This is the hood over a robot's outer link, the part customers see most. 200 a year, indoors.

Datum: elbow axis, x toward the tool, z = 0 at the rim of the frame it sits on. The rim's outline wraps a 75 mm radius at x = 500 and two 45 mm radii at (-60, ±51). Motors and their plugs under the hood reach z = 98 at the elbow and z = 90 at x = 201, with harness loops above the elbow; their heat must get out.

Three things pass through the top: at x = 500 a 25 mm shaft that slides in a fixed 58 mm tube (the tube ends at z = 75, and the shaft's 50 mm collar comes down to z = 78), a sliding 20 mm rod at x = 385, and a 38 mm cylinder at (378, -35). A 134 × 62 mm connector plate goes on top, centred at x = 79, with M3 screws at ±59 and ±22 mm from its centre; its sockets need 90 × 52 mm below. Four separate lugs, bonded inside at the rim, hold the hood down.

The hood is 680 mm long, and at 200 a year an injection tool that size would be hard to pay back. Formed ABS needs one simple mould, and a router cuts the openings afterwards.

Forming sets the shape. The sides lean in by 7° so that the hood leaves its mould, and they run into a vaulted top through 25 mm blends, which keep the sheet from thinning at a corner. The wall is 3 mm. The vault is highest over the elbow, at about 129 mm, where the harness loops, and falls toward the tool.

The connector plate lies in a flat recess of 140 × 68 mm with sloping sides. A 98 × 54 mm window passes its sockets, and four 4.8 mm holes take threaded inserts. The openings clear the tube and the rod by 2 mm and the cylinder by 1.5 mm.

Heat leaves through 84 slits along the sides and round the tail. Each is 1.6 mm high, cut with a 40 mm disc. The lower edge stands 0.4 mm off the frame.

CAD program (build123d, mm):

```python
"""Upper cover. The frame's rim, z = 0 in the brief, is at z = 570 (SEAM) here; x and y are the brief's."""

import math
from bisect import bisect
from collections import namedtuple
from functools import cache
from itertools import accumulate
from build123d import *

OUTER_LENGTH = 500
PITCH = {3: 0.5, 4: 0.7, 5: 0.8, 6: 1.0, 8: 1.25, 10: 1.5, 12: 1.75}
Holes = namedtuple("Holes", "name kind d depth places fine", defaults=[0])


def polar(r, angle):
    return r * math.cos(math.radians(angle)), r * math.sin(math.radians(angle))


def corners(dx, dy):
    return [(x, y) for x in (-dx, dx) for y in (-dy, dy)]


def about(centre, points):
    return [(centre[0] + x, centre[1] + y) for x, y in points]


def on(points, z, way=1):
    """Mouths of holes in a level face that looks up (1) or down (-1)."""
    return [Plane((x, y, z), x_dir=(1, 0, 0), z_dir=(0, 0, way)) for x, y in points]


NOSE_R, TAIL_X, TAIL_Y, TAIL_R = 75, -60, 51, 45
OUTER_PLAN = [(OUTER_LENGTH, 0, NOSE_R), (TAIL_X, TAIL_Y, TAIL_R), (TAIL_X, -TAIL_Y, TAIL_R)]
SIDE_ANGLE = math.degrees(math.asin((TAIL_R - NOSE_R) / math.hypot(OUTER_LENGTH - TAIL_X, TAIL_Y)) + math.atan2(TAIL_Y, OUTER_LENGTH - TAIL_X))
SEAM = 570
HOOD_LEAN, HOOD_WALL, HOOD_MID, HOOD_GAP, HOOD_BLEND, RECESS_BLEND = 7, 3, 540, 0.4, 25, 8
HOOD_CROWN = [
    (-115, 118, 670, 2.3), (-80, 120, 687, 2.3), (-30, 118, 697, 2.3), (40, 111, 699, 2.3), (150, 103, 693, 2.3), (280, 94, 680, 2.4), (400, 86, 665, 2.5),
    (470, 82, 656, 2.5), (505, 79, 651, 2.5), (535, 72, 641, 2.5), (555, 61, 623, 2.5), (569, 46, 599, 2.4), (577, 28, 569, 2.3)]
VENT_WIDTH, VENT_CUTTER, VENT_DEPTH = 1.6, 40, 5
SIDE_VENT_PITCH, SIDE_VENT_RUN = 33, 4
SIDE_VENTS = [(622 + 3.7 * row, 128 + SIDE_VENT_PITCH * k) for row in range(7) for k in range(7 - row)]
TAIL_VENTS, TAIL_VENT_ARC = [602 + 3.9 * k for k in range(14)], (102, 165)
USER_X = 79
USER_Z = 687
USER_RECESS = (140, 68, 15)
USER_WINDOW = (98, 54, 6)
USER_SCREWS = corners(59, 22)
USER_INSERT = 4.8


def wall_point(x, inset, z, side=1, lean=0):
    """A place on the outer link's straight side, looking outward; lean tips it down."""
    out = Vector(*polar(1, side * (90 - SIDE_ANGLE)), 0)
    along = Vector(*polar(1, -side * SIDE_ANGLE), 0)
    origin = Vector(OUTER_LENGTH, 0, z) + out * (NOSE_R - inset) + along * (x - OUTER_LENGTH)
    return Plane(origin, x_dir=along, z_dir=out * math.cos(math.radians(lean)) - Vector(0, 0, math.sin(math.radians(lean))))


def hood_inset(z, behind=0):
    return (z - SEAM) * math.tan(math.radians(HOOD_LEAN)) + behind / math.cos(math.radians(HOOD_LEAN))


ROD_X = 385
CYLINDER_AT = (378, -35)
CYLINDER_COVER = 38
BELL_OD = 58


def rounds(points, d, z0, z1, mode=Mode.ADD, taper=0):
    """Round bosses or bores from z0 to z1; d holds at z0."""
    with BuildSketch(Plane.XY.offset(z0)) as section:
        with Locations(*points):
            Circle(d / 2)
    extrude(section.sketch, z1 - z0, taper=taper, mode=mode)


def slab(centre, size, z0, z1, mode=Mode.ADD, taper=0, plane=Plane.XY):
    """A block or pocket from z0 to z1; size: length, width and corner radius at z0."""
    with BuildSketch(plane.offset(z0)) as section:
        with Locations(centre):
            RectangleRounded(*size) if len(size) > 2 else Rectangle(*size)
    extrude(section.sketch, z1 - z0, taper=taper, mode=mode)


def pitch_of(holes):
    return holes.fine or PITCH[holes.d]


def spare_depth(holes):
    """How much deeper a blind hole is drilled than it is tapped or reamed."""
    return 3 * pitch_of(holes) if holes.kind == "tap" else 1 if holes.kind == "ream" else 0


def core_size(holes):
    return round(holes.d - pitch_of(holes) + 0.01, 1) if holes.kind.startswith("tap") else round(holes.d - (0.2 if holes.d < 13 else 0.5), 1) if holes.kind.startswith("ream") else holes.d


def drill(*groups):
    down = (Align.CENTER, Align.CENTER, Align.MAX)
    for holes in groups:
        with Locations(*[place.location for place in holes.places]):
            if holes.kind == "sink":
                Cone(0, holes.d / 2, holes.d / 2, align=down, mode=Mode.SUBTRACT)
                continue
            Cylinder(holes.d / 2, holes.depth, align=down, mode=Mode.SUBTRACT)
            if spare_depth(holes):
                Cylinder(core_size(holes) / 2, holes.depth + spare_depth(holes), align=down, mode=Mode.SUBTRACT)


def outline(circles, inset=0, z=0, fall=0):
    """The face inside a band laid anticlockwise round circles of (x, y, radius)."""
    circles = [(x, y, r - inset) for x, y, r in circles]
    pairs = list(zip(circles, circles[1:] + circles[:1]))
    normals = [math.degrees(math.atan2(b[1] - a[1], b[0] - a[0]) - math.acos((a[2] - b[2]) / math.dist(a[:2], b[:2]))) for a, b in pairs]
    edges = []
    for (a, b), start, end in zip(pairs, normals[-1:] + normals, normals):
        arc = about(a, [polar(a[2], angle) for angle in (start, start + (end - start) % 360 / 2, end)])
        edges += [Edge.make_three_point_arc(*arc), Edge.make_line(arc[2], about(b, [polar(b[2], end)])[0])]
    return Pos(0, 0, z) * Rot(0, fall, 0) * Face(Wire(edges))


def crown_section(x, half, top, n, mid, side_wall, top_wall):
    """An arch across x that springs from height mid, less its wall; n = 2 is an ellipse, more is fuller."""
    power = lambda v, p: math.copysign(abs(round(v, 9)) ** p, v)
    fine = []
    for t in (k * math.pi / 400 for k in range(401)):
        c, s = math.cos(t), math.sin(t)
        out = Vector(0, power(c, 2 - 2 / n) / half, power(s, 2 - 2 / n) / (top - mid)).normalized()
        fine.append(Vector(x, half * power(c, 2 / n) - side_wall * out.Y, mid + (top - mid) * power(s, 2 / n) - top_wall * out.Z))
    run = [0, *accumulate((b - a).length for a, b in zip(fine, fine[1:]))]
    spots = [(bisect(run, s := run[-1] * k / 12) - 1, s) for k in range(1, 12)]
    points = [fine[0], *(fine[i] + (fine[i + 1] - fine[i]) * ((s - run[i]) / (run[i + 1] - run[i])) for i, s in spots), fine[-1]]
    arch = Edge.make_spline(points, [Vector(0, 0, way * run[-1] / 12) for way in (1, -1)], parameters=list(range(13)), scale=False)
    return Wire([arch, Edge.make_line(fine[-1], fine[0])])


def even(rows, count=30):
    """Rows at even steps, on curves that pass through the given ones and never overshoot them."""
    steps = [math.hypot(b[0] - a[0], max(abs(v - u) for u, v in zip(a[1:3], b[1:3]))) for a, b in zip(rows, rows[1:])]
    rates = [[(v - u) / h for u, v in zip(a, b)] for a, b, h in zip(rows, rows[1:], steps)]
    slopes = [rates[0], *([2 * p * q / (p + q) if p * q > 0 else 0 for p, q in zip(a, b)] for a, b in zip(rates, rates[1:])), rates[-1]]
    out = []
    for i in range(count):
        s, k = i * sum(steps) / (count - 1), 0
        while k < len(steps) - 1 and s > steps[k]:
            s, k = s - steps[k], k + 1
        t, h = s / steps[k], steps[k]
        out.append([(1 + 2 * t) * (1 - t) ** 2 * a + t * (1 - t) ** 2 * h * p + t * t * (3 - 2 * t) * b + t * t * (t - 1) * h * q for a, b, p, q in zip(rows[k], rows[k + 1], slopes[k], slopes[k + 1])])
    return out


def crown(rows, mid, wall=0):
    """A smooth vault along x through rows of (x, half width, top, fullness); with wall, the room under it."""
    rows, sections = even(rows), []
    for k, row in enumerate(rows):
        a, b = rows[max(k - 1, 0)], rows[min(k + 1, len(rows) - 1)]
        sections.append(crown_section(*row, mid, *(wall * math.hypot(1, (b[i] - a[i]) / (b[0] - a[0])) for i in (1, 2))))
    return Solid.make_loft(sections)


@cache
def hood_body(wall=0, below=0):
    """The upper cover's outside as a solid; with wall, its inside. below runs it on under the seam."""
    with BuildPart() as hood:
        extrude(outline(OUTER_PLAN, hood_inset(SEAM - below, wall), SEAM - below), 140 + below, taper=HOOD_LEAN)
        add(crown(HOOD_CROWN, HOOD_MID, wall), mode=Mode.INTERSECT)
        vault = lambda: hood.faces().filter_by(GeomType.BSPLINE).sort_by(SortBy.AREA)[-1]
        fillet(vault().outer_wire().edges(), HOOD_BLEND - wall)
        grow = 2 * wall * math.tan(math.radians(22.5))
        slab((USER_X, 0), (USER_RECESS[0] + grow, USER_RECESS[1] + grow, USER_RECESS[2] + grow / 2), USER_Z - wall, USER_Z + 16, Mode.SUBTRACT, -45)
        fillet(vault().inner_wires()[0].edges(), RECESS_BLEND - wall)
    return hood.part


def vent_paths():
    """For each vent: the height of its lower edge, and the middle line of the saw that cuts it, as two points or three on an arc."""
    paths = []
    for side in (1, -1):
        for z, x in SIDE_VENTS:
            inset = hood_inset(z) + VENT_DEPTH - VENT_CUTTER / 2
            paths.append((z, [tuple(wall_point(x + end * SIDE_VENT_RUN / 2, inset, z, side).origin)[:2] for end in (-1, 1)]))
        for z in TAIL_VENTS:
            r = TAIL_R - hood_inset(z) - VENT_DEPTH + VENT_CUTTER / 2
            paths.append((z, about((TAIL_X, side * TAIL_Y), [polar(r, side * a) for a in (TAIL_VENT_ARC[0], sum(TAIL_VENT_ARC) / 2, TAIL_VENT_ARC[1])])))
    return paths


HOOD_OPENINGS = [("quill", (OUTER_LENGTH, 0), BELL_OD + 4), ("rack rod", (ROD_X, 0), 24), ("cylinder", CYLINDER_AT, CYLINDER_COVER + 3)]
HOOD_HOLES = Holes("inserts for the user plate", "through", USER_INSERT, HOOD_WALL, on(about((USER_X, 0), USER_SCREWS), USER_Z))

vents = []
for z, path in vent_paths():
    with BuildSketch(Plane.XY.offset(z)) as vent:
        SlotArc(Edge.make_three_point_arc(*path) if len(path) > 2 else Edge.make_line(*path), VENT_CUTTER)
    vents += vent.sketch.faces()
with BuildPart() as cover:
    add(hood_body(0, -HOOD_GAP))
    add(hood_body(HOOD_WALL, 2), mode=Mode.SUBTRACT)
    for _, centre, d in HOOD_OPENINGS:
        rounds([centre], d, SEAM + 50, USER_Z, Mode.SUBTRACT)
    slab((USER_X, 0), USER_WINDOW, USER_Z - 2 * HOOD_WALL, USER_Z, Mode.SUBTRACT)
    drill(HOOD_HOLES)
    extrude(vents, VENT_WIDTH, dir=(0, 0, 1), mode=Mode.SUBTRACT)

result = cover.part
```
